- Job: carries 1 to 200 µL of liquid on a hand-held air pipette, then is thrown away. The liquid must be visible and stay 5 mm clear of the pipette.
- Depths count from the top face.
- Pipette nose: its end sits 7 mm down and is 4.75 mm across; it widens by 0.07 mm per mm towards the top. It must seal, not rock, and seat with about 30 N; some users push with 50 N.
- Ejector: a sleeve close round the nose pushes on the top face.
- Rack: hangs in a 5.8 mm hole, at 9 mm pitch, and takes the seating push there.
- Reach: the floor of a 38 mm deep tube, with the handled part outside. Length up to 65 mm.
- Meets water, ethanol, bleach, and 121 °C for 15 minutes.
- 100 million a year.

A push-on seal, a hanging shoulder and a fine point have to come out of one shot. Polypropylene stands the heat and the liquids, shows the level, and stretches enough to grip.

The socket touches the nose only on two round beads, 2 and 4.5 mm down. The lower one is 0.04 mm tight on the diameter and seals; the upper one is 0.02 mm tight and steadies. Contact along the whole taper would take far more than 30 N.

Eight ribs end square at 16.2 mm, 6.4 mm across, and rest on the 5.8 mm hole. They give a shoulder without a thick, slow-cooling wall. The cone below is 5.2 mm at its root, so it drops through freely, and its 41.8 mm reach the tube's floor.

Everything inside tapers to a 0.4 mm orifice, so the core pulls out through the mouth; only the beads have to stretch over it. The collar has no outer hoop. One only 0.15 mm high, 7 mm down, would stand 0.13 mm a side proud of the wall just above it, which catches in a one-piece cavity, and a pair of side splits would catch on the ribs that face neither way. It would add next to nothing to the grip, and without it the ribs, collar and cone draw straight out. A bevel leaves an end face 0.2 mm wide, which sheds drops.

CAD program (CadQuery, mm):

```python
"""Tip, built point up: Z is the depth, 0 at the top face and rising toward the point."""

import math
import cadquery as cq

LENGTH = 58.0
TAPER = 0.1  # on the diameter, a mm
COLLAR_D = 6.9  # between the ribs, where they begin
COLLAR_L = 16.2
LIP_L = 0.3  # plain rim above the ribs, on which the ejector pushes
LIP_R = 0.2
STEP = 0.05  # from the collar's wall down to the cone
STEP_L = 0.15
BEVEL_L = 1.1
END_D = 0.8  # blunt enough for the end wall to fill
RIBS = 8
RIBS_D = 7.4
SHOULDER_D = 6.4
RIB_W = 0.75
RIB_FLANK = 18  # degrees; with the taper it gives the flanks their draft
RIB_DEEP = 0.7  # from its crest into the wall
RIB_ROOT_R = 0.2
SOCKET_D = 5.2
SOCKET_TAPER = 0.07
SOCKET_L = 10.0
LEAD_L = 0.5
LEAD_W = 0.15
RELIEF = 0.05  # a side
RELIEF_L = 8.6  # here the wall steps in to the standard taper
SEAL_AT = 4.5  # sealing bead: its crest lies on the standard taper and takes the full press
GUIDE_AT = 2.0  # guide bead: it keeps the tip from rocking
GUIDE_H = 0.04  # for half the press
BEAD_W = 1.0
ROOT_WALL = 0.45
POINT_WALL = 0.33  # where the bevel begins
ORIFICE_D = 0.4


def collar_r(depth):
    return (COLLAR_D - TAPER * (depth - LIP_L)) / 2


def cone_r(depth):
    return collar_r(depth) - STEP


def socket_r(depth):
    return (SOCKET_D - SOCKET_TAPER * depth) / 2


def relief_r(depth):
    return socket_r(depth) + RELIEF


def ring(radius, depth, width, height):
    """Three points of a round bead on a tapered wall."""
    near, far = depth - width / 2, depth + width / 2
    return (radius(near), near), (radius(depth) + height, depth), (radius(far), far)


def rib():
    run = cq.Vector((SHOULDER_D - RIBS_D) / 2, 0, COLLAR_L - LIP_L)
    foot = RIB_W + 2 * RIB_DEEP * math.tan(math.radians(RIB_FLANK))
    crest_x = RIBS_D / 2
    foot_x = crest_x - RIB_DEEP
    profile = cq.Wire.makePolygon(
        [
            cq.Vector(foot_x, -foot / 2, LIP_L),
            cq.Vector(crest_x, -RIB_W / 2, LIP_L),
            cq.Vector(crest_x, RIB_W / 2, LIP_L),
            cq.Vector(foot_x, foot / 2, LIP_L),
        ],
        close=True,
    )
    return cq.Solid.extrudeLinear(cq.Face.makeFromWires(profile), run)


def collar():
    one = rib()
    ribs = cq.Workplane("XY").polarArray(0, 0, 360, RIBS).eachpoint(lambda loc: one.moved(loc))
    cone = cq.Solid.makeCone(
        collar_r(LIP_L), collar_r(COLLAR_L), COLLAR_L - LIP_L, cq.Vector(0, 0, LIP_L), cq.Vector(0, 0, 1)
    )
    return (
        cq.Workplane(obj=cone)
        .rotate((0, 0, 0), (0, 0, 1), 180 / RIBS)
        .union(ribs)
        .edges("%HYPERBOLA")
        .fillet(RIB_ROOT_R)
    )


def body():
    """The outside, still solid."""
    bevel_at = LENGTH - BEVEL_L
    # Lip
    lip = (
        cq.Workplane("XY")
        .circle(COLLAR_D / 2)
        .extrude(LIP_L)
        .faces("<Z")
        .edges()
        .fillet(LIP_R)
        .rotate((0, 0, 0), (0, 0, 1), 180 / RIBS)
    )
    # Cone, blended into the shoulder and bevelled at the point
    cone = (
        cq.Workplane("XZ")
        .polyline(
            [
                (0, COLLAR_L),
                (collar_r(COLLAR_L), COLLAR_L),
                (cone_r(COLLAR_L + STEP_L), COLLAR_L + STEP_L),
                (cone_r(bevel_at), bevel_at),
                (END_D / 2, LENGTH),
                (0, LENGTH),
            ]
        )
        .close()
        .revolve(360, (0, 0, 0), (0, 1, 0))
    )
    return lip.union(collar()).union(cone)


def bore():
    """The open passage from mouth to orifice."""
    bevel_at = LENGTH - BEVEL_L
    step_to = RELIEF_L + STEP_L
    guide = ring(relief_r, GUIDE_AT, BEAD_W, -GUIDE_H)
    seal = ring(relief_r, SEAL_AT, BEAD_W, -RELIEF)
    return (
        cq.Workplane("XZ")
        .moveTo(0, 0)
        .lineTo(relief_r(0) + LEAD_W, 0)
        .lineTo(relief_r(LEAD_L), LEAD_L)
        .lineTo(*guide[0])
        .threePointArc(guide[1], guide[2])
        .lineTo(*seal[0])
        .threePointArc(seal[1], seal[2])
        .lineTo(relief_r(RELIEF_L), RELIEF_L)
        .lineTo(socket_r(step_to), step_to)
        .lineTo(socket_r(SOCKET_L), SOCKET_L)
        .lineTo(cone_r(COLLAR_L) - ROOT_WALL, COLLAR_L)
        .lineTo(cone_r(bevel_at) - POINT_WALL, bevel_at)
        .lineTo(ORIFICE_D / 2, LENGTH)
        .lineTo(0, LENGTH)
        .close()
        .revolve(360, (0, 0, 0), (0, 1, 0))
    )


result = body().cut(bore())
```
